This part closes the outside of a reach truck's wheel box, and carries a bump rail and a scanner. Coordinates: y forwards from the drive end, z from the floor. Its inner face is 762 mm from the centreline.

- The box's roof ends against that face. Its top line runs (1,490, 355), (1,750, 355), (1,800, 305).
- The rail, 25 mm wide, arrives from behind at y = 1,490, z = 100 to 125, with its outside 774.7 mm from the centreline. Sideways knock on it: 1 kN.
- A scanner bracket's top face lies at z = 295, from y = 1,710 forwards.
- A flank scanner takes two M6 screws at y = 1,520 and 1,560, z = 266; its lead enters at y = 1,540, z = 200.
- The wheel's axle and brake screws come out sideways: keep clear ahead of y = 1,598 below z = 235.
- Two per truck, 240 a year.

The keep-clear zone gives the plate its shape: a shallow head that closes the box, and one leg at the rear that reaches down to the rail. The leg is 105 mm wide, to y = 1,595, so the axle and brake screws pass in front of it. It ends at z = 92, just below the rail, whose end butts against its rear edge.

The knock bends that leg sideways. From the rail to the head is 182 mm, so 1 kN gives 182,000 N mm. In 12.7 mm plate that is 65 MPa; 6.35 mm plate would reach 258 MPa and yield. The thickness also gives the M6 threads two diameters of engagement, so the scanner needs no nuts inside the box.

I cut it by plasma from S235. The inside corner between head and leg has a 25 mm radius, the head's underside at z = 295 takes the scanner bracket, and a 14 mm hole passes the lead.

The part in FreeCAD (millimetres):

```python
"""Outer cheek."""

import math
import FreeCAD as App
import Part
from FreeCAD import Vector

T6 = 6.35
T12 = 12.7
EDGE_BREAK = 0.3  # on the cut edges of plates that a hand meets
LEG_END = 1810
FENDER_OUT = 762
FENDER_Y = 1490
FENDER_LOW = 295
FENDER_TOP = 355
SIDE_RAIL_Z = 100

LEG_SENSOR, LEG_SENSOR_BOLTS = Vector(FENDER_OUT + T12, 1540, 200), [(-20, 66), (20, 66)]
LEG_SENSOR_SCREWS = [LEG_SENSOR + Vector(0, u, v) for u, v in LEG_SENSOR_BOLTS]


def outline(x, points):
    """A closed outline through (y, z), or (y, z, r) where the corner is rounded."""
    spots, turns = [Vector(x, p[0], p[1]) for p in points], []
    for k, (point, spot) in enumerate(zip(points, spots)):
        if len(point) < 3:
            turns.append((spot,))
            continue
        back = (spots[k - 1] - spot).normalize()
        forth = (spots[(k + 1) % len(spots)] - spot).normalize()
        radius, half = point[2], back.getAngle(forth) / 2
        reach = radius / math.tan(half)
        middle = spot + (back + forth).normalize() * (radius / math.sin(half) - radius)
        turns.append((spot + back * reach, middle, spot + forth * reach))
    edges = []
    for before, turn in zip(turns[-1:] + turns[:-1], turns):
        edges.append(Part.LineSegment(before[-1], turn[0]).toShape())
        if len(turn) == 3:
            edges.append(Part.Arc(*turn).toShape())
    return Part.Face(Part.Wire(edges))


def holes(diameter, places, reach=60):
    """Cutters for through holes along x."""
    return [Part.makeCylinder(diameter / 2, 2 * reach, p - Vector(reach, 0, 0), Vector(1, 0, 0)) for p in places]


def fender_end(low):
    return [(FENDER_Y, low), (FENDER_Y, FENDER_TOP, 10 + T6), (LEG_END - 60, FENDER_TOP, 10 + T6), (LEG_END, FENDER_LOW, 3)]


profile = fender_end(SIDE_RAIL_Z - 8) + [(FENDER_Y + 105, FENDER_LOW, 25), (FENDER_Y + 105, SIDE_RAIL_Z - 8, 20)]
plate = outline(FENDER_OUT, profile).extrude(Vector(T12, 0, 0))

# the outline is broken on both faces, the holes stay sharp
rims = [e for e in plate.Edges if abs(e.CenterOfMass.x - (FENDER_OUT + T12 / 2)) > 1]
plate = plate.makeChamfer(EDGE_BREAK, rims)

result = plate.cut(holes(6, LEG_SENSOR_SCREWS) + holes(14, [LEG_SENSOR]))
Part.show(result)
```
